A 9 mm tether enters an underwater vehicle through a gland, where a rubber bush seals round it. This part closes the gland and squeezes the bush.

- The gland is anodised aluminium, with an M20 x 1.5 male thread 11 mm long up to its end face.
- A loose plastic follower stands out of the gland: a shoulder 13.8 mm across, whose outer face is 4 mm beyond the gland's end when tight, then a neck 11.8 mm across and 6 mm long. Push on the shoulder and let the neck pass; it guides the tether.
- Travel to squeeze the bush: 0.6 mm.
- The fitter already uses a 30 mm spanner on the gland's back nut.
- The next fitting on the cap begins 32 mm from the axis.
- Slack cables hang and move around it.
- Fresh water, 20 m deep; two a year.

The part has to turn on a fine thread and push squarely, so it is turned from 6061-T6, the gland's own metal, and anodised.

From the mouth, the M20 x 1.5 thread runs 11 mm deep and the drilled room 14 mm. Its floor lands on the follower's shoulder with 10 mm of thread engaged. The 0.6 mm of squeeze takes 0.4 of a turn. A 12 mm bore passes the neck with 0.1 mm all round, and the length of 20 mm ends flush with it, so the tether touches only plastic.

The outside, 32 mm across, reaches half-way to the next fitting, which leaves room for a spanner. Two milled flats, 30 mm apart and 8 mm long, fit the fitter's spanner and leave 5 mm of wall over the thread. The outer end is rounded to 7 mm, so that slack cables slide off it.

The part in CadQuery (millimetres):

```python
"""Gland nut. Drives the follower onto the bush. Its mouth is on z = 0."""

import cadquery as cq

PORT, STARBOARD = -1, 1
SIDES = (PORT, STARBOARD)
EDGE = 0.5
GLAND_D = 20
GLAND_PITCH = 1.5
NUT_D = 32
NUT_L = 20
NUT_NOSE = 7
NUT_AF = 30
NUT_FLATS_L = 8
NUT_TAP, NUT_DRILL, NUT_BORE = 11, 14, 12
PLATE = 10


def blind_hole(d, depth):
    return cq.Workplane("XY").circle(d / 2).extrude(depth)


flats = (
    cq.Workplane("XY")
    .pushPoints([(s * (NUT_AF + PLATE) / 2, 0) for s in SIDES])
    .rect(PLATE, NUT_D)
    .extrude(NUT_FLATS_L)
)

nut = (
    cq.Workplane("XY")
    .circle(NUT_D / 2)
    .extrude(NUT_L)
    .faces(">Z")
    .edges()
    .fillet(NUT_NOSE)
    .faces("<Z")
    .edges()
    .chamfer(EDGE)
    .cut(flats)
    .cut(blind_hole(GLAND_D, NUT_TAP))
    .cut(blind_hole(GLAND_D - GLAND_PITCH, NUT_DRILL))
    .cut(blind_hole(NUT_BORE, NUT_L))
)

result = nut
```
